A 0.85 kg stabilised camera hangs under a drone on rubber mounts, and this part joins those mounts to the drone's payload rails. From its centre, rail clamps offer M3 screws at (±45, ±63.5) mm, and the rubber mounts hang below at (±40, ±42), also M3.

Four hexagonal pillars, 5.5 mm across flats, rise from the camera's side at (±20, ±18) and carry a 32 x 48 mm controller box just above. They must be free to sway by 4 mm, and a cable passes at the centre. If the rubber tears, the camera must not fall off. Landings double the load. 200 a year, used outdoors.

The box above and the camera below are joined by pillars through the plate, so the plate itself is the safety catch: the holes pass a pillar but never the box. They are 15 mm wide. A pillar measures 6.4 mm over its corners, which leaves 4.3 mm of sway all round. A fifth 15 mm hole passes the cable.

Flat 6061 sheet, 2 mm thick, is enough. Each corner carries 2 x 0.85 x 9.81 / 4 = 4.2 N, 21.5 mm from its clamp screw. On a 15 mm wide tongue, less its 3.4 mm screw hole, that is about 12 MPa.

The plate measures 100 x 136 mm. A 70 mm wide notch in each end leaves just the four tongues to the clamps and saves weight. With no bends or threads, it comes off the laser ready for anodising.

CAD program (CadQuery, mm):

```python
"""Rail plate."""

import cadquery as cq

CLEAR = {3: 3.4, 4: 4.5}
RAIL_Y = 77.5
GIMBAL_PLATE_T = 2
GRIP_X = 45
GRIP_SCREW = 14
DAMPERS = [(x, y) for x in (-40, 40) for y in (-42, 42)]
BOX_POSTS = [(x, y) for x in (-20, 20) for y in (-18, 18)]
POST_ROOM = 15

GRIP_Y = RAIL_Y - GRIP_SCREW
GRIP_SCREWS = [(x, y) for x in (-GRIP_X, GRIP_X) for y in (-GRIP_Y, GRIP_Y)]


def make_rail_plate():
    """The gimbal's posts sway in its holes; if the buffers tear, the controller box lands on it."""
    notches = (
        cq.Workplane("XY")
        .pushPoints([(0, -GRIP_Y - 6), (0, GRIP_Y + 6)])
        .rect(2 * GRIP_X - 20, 48)
        .extrude(GIMBAL_PLATE_T)
        .edges("|Z")
        .fillet(8)
    )
    return (
        cq.Workplane("XY")
        .rect(2 * GRIP_X + 10, 2 * GRIP_Y + 9)
        .extrude(GIMBAL_PLATE_T)
        .cut(notches)
        .edges("|Z and (<Y or >Y)")
        .fillet(3)
        .faces(">Z")
        .workplane(origin=(0, 0, 0))
        .pushPoints([*BOX_POSTS, (0, 0)])
        .hole(POST_ROOM)
        .pushPoints(GRIP_SCREWS + DAMPERS)
        .hole(CLEAR[3])
    )


result = make_rail_plate()
```
